Could you draw the hinge pin for a truck's tiller arm? There is one on each side, so 600 a year.

Start from the outer face of the base's ear. A plain bush, 16 mm H7 and 15 mm long, lies flush with that face. The arm's 8 mm knuckle, also bored 16 mm, occupies 18 to 26 mm from it. Further in, other parts begin at 32.5 mm. The pin goes in from outside, once the arm is in place, and must come out again for service.

The arm swings through 85 degrees, by hand. A worker's sideways pull of 200 N at the grip, together with the return spring, puts about 2.2 kN across one pin. Indoor use.

The bores fix the shank at 16 mm; I make it 15.96 mm so that it slides in and turns freely. The load is small for that size: 2,200/(16 × 15) = 9 MPa in the bush on average, and 2,200 × 14.5/402 = 79 MPa in bending between the middles of bush and knuckle. With slow hand movement on a plain bush, hardening and grinding would bring nothing.

The pin is turned from 42CrMo4 bar and zinc plated.

A head 22 mm across and 3 mm high stops it at the ear's outer face. At the inner end, a groove 15.2 mm in diameter and 1.1 mm wide takes a standard circlip, which comes off for service. The groove begins 26.5 mm from the head, half a millimetre past the knuckle, so the joint cannot clamp tight. The pin ends at 30.5 mm, 2 mm short of the parts inside, with a 1 mm chamfer to find the bores.

The part in CadQuery (millimetres):

```python
"""Tiller pin."""

import cadquery as cq

PLAY = 0.04  # a pin under its reamed hole or bush; 15.96 is just below f7 (15.966 to 15.984) and runs freely in H7
LEAD = 0.5
CIRCLIP = {6: (5.7, 0.7), 10: (9.6, 1), 12: (11.5, 1), 16: (15.2, 1), 17: (16.2, 1), 20: (19, 1.2), 24: (22.9, 1.2), 25: (23.9, 1.2)}  # DIN 471: groove, thickness
PIN_HEAD, PIN_TAIL, PIN_FLOAT = 3, 4, 0.5  # pivot pins: head height, length from the groove's start to the pin's end, end play
BASE_HALF = 46
TUBE_W = 60
TUBE_T = 2
KNUCKLE_T = 8


def groove(d, z):
    """A ring that cuts a circlip's groove that begins at z."""
    root, t = CIRCLIP[d]
    return cq.Workplane("XY", origin=(0, 0, z)).circle(d / 2 + 1).circle(root / 2).extrude(t + 0.1)


def pivot_pin(d, grip):
    """A headed pin with a circlip's groove; the head bears on z = 0."""
    shaft, head, end = d - PLAY, d + (6 if d > 12 else 4), grip + PIN_FLOAT + PIN_TAIL
    pin_head = cq.Workplane("XY").circle(head / 2).extrude(-PIN_HEAD).edges("<Z").chamfer(LEAD)
    return (
        cq.Workplane("XY")
        .circle(shaft / 2)
        .extrude(end)
        .edges(">Z")
        .chamfer(1)
        .cut(groove(d, grip + PIN_FLOAT))
        .union(pin_head)
    )


result = pivot_pin(16, BASE_HALF - TUBE_W / 2 + TUBE_T + KNUCKLE_T)
```
